Pairs of these lugs hold the top pin of each suspension strut on a tracked robot; 3,200 lugs a year. Take the pin's axis as datum.

- Pin: 10 mm diameter. Between its head and its clip there are 34 mm for the strut's eye, which is 20 mm thick, and both lugs.
- Support: a steel post whose near face is 80.5 mm from the pin. It reaches from 30 mm below the pin to 36 mm above.
- Strut: just under its eye it has a collar 50 mm across, whose flat top is 19 mm from the pin's axis, square to the strut. Most struts hang within 3 degrees of vertical. Those at the front lean 57 degrees away from the post.
- Load: at worst 4.5 kN upward on the pair.

Mud, water and grit are normal.

Each lug is a short cantilever with half the load, 2.25 kN, at 80.5 mm. I cut it by laser from 6 mm S355 and weld it to the post. Two lugs and the 20 mm eye take 32 of the pin's 34 mm, which leaves side play.

The depth follows the bending moment: 30 mm near the pin, growing to 44 mm at the post. The stress there is 2,250 × 80.5/(6 × 44²/6) = 94 MPa.

The eye's corners have a radius of 8 mm. On the leaning front struts a square corner would reach 20.8 mm towards the collar, which lies at 19. Rounded, it reaches less than 18. The flare starts 30 mm from the pin, outside the collar's edge.

The 10.2 mm hole is drilled after welding, in line through both lugs, so that the pin goes in freely.

CAD program (build123d, mm):

```python
"""Strut lug."""

from build123d import *

LUG_REACH = 88
LUG_T = 6
POST_T = 15
DOWN = (Align.CENTER, Align.CENTER, Align.MAX)


def outline(points, plane=Plane.XY):
    """A closed sketch through (u, v) or (u, v, corner radius)."""
    corners = [p[:2] for p in points]
    if sum(a[0] * b[1] - a[1] * b[0] for a, b in zip(corners, corners[1:] + corners[:1])) < 0:
        corners.reverse()
    with BuildSketch(plane) as sketch:
        Polygon(*corners, align=None)
        for u, v, radius in (p for p in points if len(p) > 2):
            fillet(sketch.vertices().sort_by_distance((u, v, 0))[0], radius)
    return sketch.sketch


def holes(plane, points, diameter, depth):
    """Plain holes down from a plane."""
    with Locations(plane), Locations(*points):
        Cylinder(diameter / 2, depth, align=DOWN, mode=Mode.SUBTRACT)


def level(z):
    return Plane.XY.offset(z)


CENTRE = [(0, 0)]

with BuildPart() as lug:
    extrude(outline([(-15, -15, 8), (30, -15), (LUG_REACH - POST_T / 2, -22), (LUG_REACH - POST_T / 2, 22), (30, 15), (-15, 15, 8)]), LUG_T / 2, both=True)
    holes(level(LUG_T / 2), CENTRE, 10.2, LUG_T)

result = lug.part
```
